The spray tank of a drone is a rotomoulded HDPE body with a 3 mm wall. It needs a threaded outlet at its lowest face, which the moulding cannot form accurately. Heights are from the tank's outer skin, outward.

- The tank has a 32 mm round hole for it. The joint must be permanent and leak-tight, with no glue or seal to age.
- A screw cap, M36 x 3, closes on the neck's end face through a foam ring squeezed to 2 mm. The cap's skirt reaches 14 mm back from its floor, and its last three turns are threaded.
- A strainer of 22 mm diameter stands on the cap and passes up through the neck.
- No more than 22 mm of height is free for the neck.
- Farm chemicals and rinse water; hardly any pressure.
- 200 a year.

A permanent joint without glue means welding, and HDPE welds reliably only to itself, so the neck is HDPE too. It is round, which suits spin welding, and at 200 a year turning from bar needs no mould.

A spigot through the tank's wall centres the neck. At 32 mm, the same as the hole, it would have no play and would rub and melt there as it spins, before the flange is down on the skin. So the spigot is turned to 31.6 mm, which gives 0.2 mm all round. A flange 42 mm across and 2.5 mm thick lies on the skin and forms the weld.

The neck stands 20 mm high. The cap's floor then sits at 22 mm and its skirt ends at 8 mm, clear of the flange. Thread runs from 7 mm to the end, so the cap's three turns are always fully engaged.

Below the thread is a 4.5 mm wide relief, 32 mm in diameter, where the threading tool runs out. The bore is 26 mm. That passes the 22 mm strainer with 2 mm all round and leaves 3 mm of wall at the relief and 2.8 mm at the spigot.

CAD program (FreeCAD, mm):

```python
"""Outlet neck."""

import FreeCAD as App
import Part
from FreeCAD import Vector

LEAD_IN = 0.5
TANK_WALL = 3
OUTLET_D, OUTLET_H = 36, 20  # M36 x 3
NECK_RELIEF = 4.5
NECK_UNDERCUT = 2
SPIGOT_PLAY = 0.4  # on the diameter, in the tank's 32 mm hole, so that the neck spins freely for the weld
NECK_WALL = 5
NECK_FLANGE = 3
NECK_FLANGE_T = 2.5


def half_section(*points):
    """The (radius, height) outline of a turned piece."""
    outline = [Vector(radius, 0, z) for radius, z in points]
    return Part.Face(Part.makePolygon(outline + outline[:1]))


thread_d = OUTLET_D
height = OUTLET_H

r, root, relief = thread_d / 2, thread_d / 2 - NECK_UNDERCUT, NECK_FLANGE_T + NECK_RELIEF
spigot = root - SPIGOT_PLAY / 2
neck = half_section((r - NECK_WALL, -TANK_WALL), (spigot - LEAD_IN, -TANK_WALL), (spigot, LEAD_IN - TANK_WALL), (spigot, 0), (r + NECK_FLANGE, 0), (r + NECK_FLANGE, NECK_FLANGE_T),
                    (root, NECK_FLANGE_T), (root, relief), (r, relief), (r, height - LEAD_IN), (r - LEAD_IN, height), (r - NECK_WALL, height)).revolve(Vector(0, 0, 0), Vector(0, 0, 1), 360)

result = neck
Part.show(result)
```
